Background: in a toy loader's deck, the threaded M5 legs of two clamps meet end to end, and this piece joins them inside a plastic cover.

Requirements, from the piece's middle:
- One leg enters from each end along the axis and stops 3.4 mm short of the middle.
- An M3 screw at 5.25 mm to either side of the middle, both from the same side, jams each leg. The builder tightens and loosens them several times.
- Nuts on the legs leave 22.2 mm between their faces.
- The cover leaves room for a piece up to 8 mm across, and must be able to stop it turning.
- The joint holds the toy together when it is picked up, about 3 N.
- Indoor use, but bare hands touch it.
- 80,000 a year.

The jam screws decide this piece. A plain tube round an M5 leg with a 0.7 mm wall would give an M3 thread little more than one turn. Making the whole tube thicker adds steel where nothing needs it. I keep the outside 6.5 mm round and raise one side to a flat 4.2 mm from the axis. Over the 5.1 mm bore that leaves 1.65 mm, or about three turns, for both screws. The flat also keys the piece in its cover.

That section suits cold forming in C10C, which at 80,000 a year beats turning because almost no steel becomes chips. Only the two holes are drilled and tapped afterwards. Zinc plating protects it from hands.

It is 20 mm long, so each leg has about 6.6 mm inside and its screw lands fully on it. Small 0.3 mm lead-ins help the legs find the bore.

The part in FreeCAD (millimetres):

```python
"""Sleeve."""

import math
import FreeCAD as App
import Part
from FreeCAD import Vector

M3 = 3
HOLE_PITCH = 10.5  # between the two tapped holes
BARREL_D, FLAT_AT, FLAT_W, FLAT_R = 6.5, 4.2, 4.4, 0.5
SLEEVE_L, SLEEVE_BORE = 20, 5.1
LEAD_IN, THREAD_MOUTH = 0.3, 3.2


def barrel_section(at_x):
    """The sleeve's outer section, with its flat toward +Y."""
    r, corner, x, y = BARREL_D / 2, FLAT_R, FLAT_W / 2 - FLAT_R, FLAT_AT - FLAT_R
    rise = math.atan2(y, x) - math.acos((r - corner) / math.hypot(x, y))
    middle = (rise + math.pi / 2) / 2

    def points(side):
        low = Vector(at_x, r * math.sin(rise), side * r * math.cos(rise))
        high = Vector(at_x, y + corner * math.sin(rise), side * (x + corner * math.cos(rise)))
        mid = Vector(at_x, y + corner * math.sin(middle), side * (x + corner * math.cos(middle)))
        top = Vector(at_x, y + corner, side * x)
        return low, high, mid, top

    low1, high1, mid1, top1 = points(1)
    low2, high2, mid2, top2 = points(-1)
    outline = [
        Part.Arc(low2, Vector(at_x, -r, 0), low1),
        Part.LineSegment(low1, high1),
        Part.Arc(high1, mid1, top1),
        Part.LineSegment(top1, top2),
        Part.Arc(top2, mid2, high2),
        Part.LineSegment(high2, low2),
    ]
    return Part.Face(Part.Wire([curve.toShape() for curve in outline]))


def barrel_blank(length):
    """Axis X, flat toward +Y."""
    return barrel_section(-length / 2).extrude(Vector(length, 0, 0))


def cross_holes(depth):
    holes = []
    mouth = (THREAD_MOUTH - M3) / 2
    for x in (-HOLE_PITCH / 2, HOLE_PITCH / 2):
        holes.append(Part.makeCylinder(M3 / 2, depth, Vector(x, FLAT_AT - depth, 0), Vector(0, 1, 0)))
        holes.append(Part.makeCone(M3 / 2, THREAD_MOUTH / 2, mouth,
                                   Vector(x, FLAT_AT - mouth, 0), Vector(0, 1, 0)))
    return holes


length = SLEEVE_L
bore = SLEEVE_BORE
cross_depth = FLAT_AT

barrel = barrel_blank(length)
barrel = barrel.cut(Part.makeCylinder(bore / 2, length, Vector(-length / 2, 0, 0), Vector(1, 0, 0)))
for side in (1, -1):
    barrel = barrel.cut(Part.makeCone(bore / 2, bore / 2 + LEAD_IN, LEAD_IN,
                                      Vector(side * (length / 2 - LEAD_IN), 0, 0), Vector(side, 0, 0)))
for hole in cross_holes(cross_depth):
    barrel = barrel.cut(hole)

result = barrel
Part.show(result)
```
